- Job: back up the welded kink in each lifting arm of a tractor-mounted bale wrapper, on both sides of the arm.
- Arm: two steel tubes, 50 wide, 80 high, 6 mm wall, corner radius 9 mm. The rear one is level; the front one rises 19°. They meet in a mitred butt weld.
- Datum: the mitre at mid-height of the tubes for lengths, the level tube's underside for heights.
- On the arm's inner side, a brace of 5 mm sheet lands 150 mm ahead of the datum, from 64 to 123 mm high. A 5 mm bracket lands 87 to 92 mm ahead, from 50 to 102 mm high. Both need a flat seat.
- Load: 3.3 kNm of bending at the kink when a full bale is lifted.
- Outdoors, wet and dirty.
- Four per machine, 1,200 a year; one shape for both sides.

The butt weld sits where the arm bends hard, though the bending still grows from there to the brace, so I lay a plate over the weld on each side face. It is laser cut from 5 mm S355, the strength class the tubes need, then welded and painted with the arm.

The plate is 65 mm high at the kink. Two of them add 2 × 5 × 65³/12 = 0.23 million mm⁴ to the tube's 1.05 million, about a fifth. The joint then sees about 100 MPa. The plates support the butt weld; they don't replace it.

The outline follows the arm's bend and stays 7 mm or more inside the tube's edges, which leaves a ledge for the fillet weld. It runs 107 mm back and 203 mm forward, far enough to put the brace and the bracket on flat plate. The ends are cut aslant, so the end welds don't cross the tube at one section. It has no holes, and the flat shape can be turned over for the other side.

CAD program (OpenSCAD, mm):

```openscad
// Fishplate.

$fn = 96;

LIGHT = 5;
t = LIGHT;
corners = [[-88, 8], [8, 8], [203, 75], [172, 131], [-107, 37]];
r = 2;

linear_extrude(height = t)
    offset(r = r)
        offset(delta = -r)
            polygon(corners);
```
